- Stiffens a steel angle that carries a rubber end buffer. Two to an angle, 600 a year.
- The angle is 8 mm thick and 90 wide, with an inside radius of 10. Measured from its inner faces, the foot is 94 long and the upright 77 high.
- The buffer pushes on the upright 50 mm above the foot's inner face.
- Load: 3 kN on the buffer, with the drive at full force against it; half for each of the two.
- Four M8 screw heads on the foot reach 28 mm to each side of the angle's middle and must stay reachable with a key.
- Painted together with the angle.

On its own, the upright would bend at the fold with 3,000 N x 50 mm / (90 x 8² / 6) = 156 MPa and give noticeably. A triangular web at each edge takes that over and leaves the screws between them free.

The web is 86 mm long and 73 mm high, so it stops 8 and 4 mm short of the angle's edges and the weld can run round its ends. Its inner corner is cut off by 12 mm to clear the 10 mm radius. Both tips are blunt, 8 mm wide, because a sharp tip would burn away in the weld.

With 6 mm S235, the 74 mm of web on the foot see 1,500 x 50 / (6 x 74² / 6) = 14 MPa. The piece is flat and cut by laser, so one shape serves left and right.

CAD program (FreeCAD, mm):

```python
"""Stop gusset."""

import FreeCAD as App
import Part
from FreeCAD import Vector

PLATE = 8
THROAT_R = 10
X_STOP = (102, 90, 85)
X_STOP_GUSSET = 6
RIB_TOE = 8


def make_stop_gusset():
    long, high, clip = X_STOP[0] - PLATE - 8, X_STOP[2] - PLATE - 4, THROAT_R + 2
    points = [(clip, 0), (long, 0), (long, RIB_TOE), (RIB_TOE, high), (0, high), (0, clip)]
    outline = Part.makePolygon([Vector(x, y, 0) for x, y in points + points[:1]])
    return Part.Face(outline).extrude(Vector(0, 0, X_STOP_GUSSET))


result = make_stop_gusset()
Part.show(result)
```
